Skaters change 608 bearings by hand: 8 mm bore, 22 mm outside, 7 mm wide. Design the piece that levers one out of a wheel when the tool is tilted, and that also pushes one home in its 22 mm hub seat without loading the inner ring. The outer ring's face starts at about 19 mm diameter. Behind a fitted bearing there is 4 mm of free depth.

It is carried by a nylon arm with a flat end, 23 mm across, which is the datum. In that end are a hexagonal seat, 15.93 mm across flats, 4.5 mm deep, corner radii 2.4 mm, and beyond it a hole of 8.93 mm with yielding ribs, down to 13.5 mm.

Pushing force is up to 400 N. Sweat and rain are normal. 50,000 pieces a year.

One end has to do two opposite jobs. To pull, a 7.8 mm nipple passes through the 8 mm bore. Behind its 1.2 mm long end the neck is 6.4 mm, so a tilted tool can shift the end behind the inner ring. The end's underside is 8.8 mm from the flange, past the 7 mm bearing, and the nipple stands 3 mm beyond the bearing, inside the free depth.

To push, a short 7.8 mm pilot at the root centres the bearing. The 21.5 mm flange enters the hub seat. Its face is dished 0.3 mm inside 18 mm, so only the rim bears, on the outer ring.

The flange's back rests on the arm and takes the 400 N. The tail is a 16 mm hexagon, 4 mm long, and a 9 mm spigot, to be knurled, reaching 13 mm.

C10C heads well and is then case hardened and plated. The neck is an undercut, so it alone is turned.

The model, in CadQuery:

```python
"""Bearing press."""

from math import cos, radians
import cadquery as cq

EDGE = 0.5


class Tail:
    """What is pressed into an arm: a hexagon against turning, and beyond it a knurled spigot against prying and pulling."""

    def __init__(self, af, hex_l, spigot_d, length, fit):
        self.af = af
        self.hex_l = hex_l
        self.spigot_d = spigot_d
        self.length = length
        self.fit = fit  # interference on the flats and on the spigot's plain diameter


PRESS_TAIL = Tail(af=16, hex_l=4, spigot_d=9, length=13, fit=0.07)
TAIL_ROUND = 1.09
FLANGE_D, FLANGE_H, FLANGE_EDGE, DISH_D, DISH_DEPTH = 21.5, 4, 0.25, 18, 0.3
NIPPLE_D, NIPPLE_L, HOOK_D, HOOK_L, PILOT_L = 6.4, 10, 7.8, 1.2, 1.3


def across_corners(af):
    return af / cos(radians(30))


def tail_profile(tail):
    """Half section of a tail, from its end to its shoulder at z = 0, before its flats are formed."""
    corner, spigot = TAIL_ROUND * tail.af / 2, tail.spigot_d / 2
    return [(0, -tail.length), (spigot - EDGE, -tail.length), (spigot, 2 * EDGE - tail.length), (spigot, -tail.hex_l - EDGE), (spigot + EDGE / 2, -tail.hex_l),
            (tail.af / 2 - EDGE, -tail.hex_l), (corner, 2 * EDGE - tail.hex_l), (corner, 0)]


def make_flats(tail):
    """What the die's hexagon takes off the round tail."""
    return cq.Workplane("XY").circle(tail.af).polygon(6, across_corners(tail.af)).extrude(-tail.hex_l)


def press_profile():
    """Half section of the bearing press as it is headed, from the end of its tail to the end of its nipple."""
    flange, hook, floor, top = FLANGE_D / 2, HOOK_D / 2, FLANGE_H - DISH_DEPTH, FLANGE_H + NIPPLE_L
    return [*tail_profile(PRESS_TAIL), (flange, 0),
            (flange, FLANGE_H - FLANGE_EDGE), (flange - FLANGE_EDGE, FLANGE_H), (DISH_D / 2, FLANGE_H), (DISH_D / 2 - DISH_DEPTH, floor),
            (hook + DISH_DEPTH, floor), (hook, FLANGE_H), (hook, top - EDGE), (hook - EDGE, top), (0, top)]


def neck_profile():
    """What is turned away between the hook and the pilot."""
    hook, neck, under_hook, pilot = HOOK_D / 2, NIPPLE_D / 2, FLANGE_H + NIPPLE_L - HOOK_L, FLANGE_H + PILOT_L
    return [(hook, under_hook), (neck, under_hook), (neck, pilot + hook - neck), (hook, pilot)]


def turned(profile):
    return cq.Workplane("XZ").polyline(profile).close().revolve(360, (0, 0, 0), (0, 1, 0))


result = turned(press_profile()).cut(turned(neck_profile())).cut(make_flats(PRESS_TAIL))
```
